This piece joins a hand-pushed trolley to the swivelling fork of its caster. Datum: the swivel axis and the trolley's mounting face, with z towards the floor.

- Bolts to the trolley with four M8 on 85.7 x 60.3 mm, or four M10 on 88 x 60 mm, with washers up to 20 mm across. The flat pad above is 130 x 95 mm.
- Carries 39 balls of 4.76 mm at 30.5 mm radius, centres at z = 6.82, and guides them sideways too.
- The fork turns below it, its upper face at z = 8.4.
- Holds a central pin that must not turn: 14 mm shank with knurl teeth to 14.5 mm. The pin's head, 21 mm across and 2.7 mm high, bears at z = 3 and must not touch the trolley.
- Load 2,260 N, acting 26 mm off the axis, so a few balls take most of it.
- Indoor, mopped floors; greased balls.
- 100,000 a year.

The pin's head needs a hollow and the balls need a track, and one pressing gives both. I blank 3.04 mm S355 sheet, emboss a platform 3 mm high, pierce it, case-harden it all over and zinc plate it. The head then stops 0.3 mm short of the trolley.

The track is a groove 1.6 mm deep with a 2.45 mm radius, slightly over the ball's 2.38 mm, so its flanks guide the balls sideways. It is hardened because the offset load falls on a few balls. The pin's hole is 14.1 mm, which crushes the knurl's teeth.

The platform ends 40.2 mm from the axis, inside the 43.3 mm where an M10 washer begins. The slots are centred on 88 x 60 mm and 10.5 mm wide, which also lets M8 bolts sit on the other pattern. They run across the radius, so over 7 mm of flat remains between slot and platform. At 115 x 82 mm the plate keeps one thickness of metal outside them.

The model, in CadQuery:

```python
"""Top plate."""

from math import acos, cos, degrees, radians, sin
import cadquery as cq

plate_l, plate_w, plate_t, plate_corner = 115, 82, 3.04, 8  # 11 gauge sheet
slot_x, slot_y, slot_l, slot_w, slot_angle = 88, 60, 17.5, 10.5, 50
bead_r, bead_h = 1.5, 3
ball_d = 4.76
race_r = 30.5
track_r = 2.45
plate_track = 1.6
pin_seat_d = 14.1


def polar(length, angle):
    return cq.Vector(length * cos(radians(angle)), length * sin(radians(angle)))


def walk(at, heading, moves, t):
    """Place and heading after each move along a face of sheet; t: the metal to its left (negative: to its right)."""
    stations = [(cq.Vector(at), heading)]
    for move in moves:
        at, heading = stations[-1]
        if isinstance(move, tuple):
            radius, turn = move[0] + abs(t) * (t * move[1] > 0), move[1]
            stations.append((at + polar(2 * radius * sin(radians(abs(turn) / 2)), heading + turn / 2), heading + turn))
        else:
            stations.append((at + polar(move, heading), heading))
    return stations


def sheet_section(at, heading, moves, t):
    """Section through formed sheet of one thickness."""
    stations = walk(at, heading, moves, t)
    near = [at for at, _ in stations]
    far = [at + polar(t, heading + 90) for at, heading in stations]

    # out along one face, across the edge, back along the other
    path = list(zip(moves, near[1:])) + [(t, far[-1])] + list(zip(moves[::-1], far[-2::-1]))
    section = cq.Workplane("XZ").moveTo(near[0].x, near[0].y)
    for move, point in path:
        if isinstance(move, tuple):
            section = section.tangentArcPoint((point.x, point.y), relative=False)
        else:
            section = section.lineTo(point.x, point.y)
    return section.close()


def joggle(height, r1, r2, t):
    """Angle and run of two opposite bends that step a sheet by height."""
    angle = degrees(acos(1 - height / (r1 + r2 + t)))
    return angle, (r1 + r2 + t) * sin(radians(angle))


def plate_section(inner, outer):
    """Raised middle, ball track and the bead round it."""
    flank, run = joggle(plate_track, bead_r, track_r, plate_t)
    slope, foot = joggle(bead_h, bead_r, bead_r, plate_t)
    moves = [race_r - run - inner, (bead_r, -flank), (track_r, 2 * flank), (bead_r, -flank - slope), (bead_r, slope), outer - race_r - run - foot]
    return sheet_section((inner, bead_h), 0, moves, plate_t)


slots = (
    cq.Workplane("XY")
    .pushPoints([(slot_x / 2, slot_y / 2), (-slot_x / 2, -slot_y / 2)])
    .slot2D(slot_l, slot_w, -slot_angle)
    .pushPoints([(slot_x / 2, -slot_y / 2), (-slot_x / 2, slot_y / 2)])
    .slot2D(slot_l, slot_w, slot_angle)
    .extrude(ball_d + plate_t, both=True)
)

outline = (
    cq.Workplane("XY")
    .rect(plate_l, plate_w)
    .extrude(ball_d + plate_t, both=True)
    .edges("|Z")
    .fillet(plate_corner)
    .cut(slots)
)

plate = plate_section(pin_seat_d / 2, plate_l).revolve(360, (0, 0), (0, 1)).intersect(outline)

result = plate
```
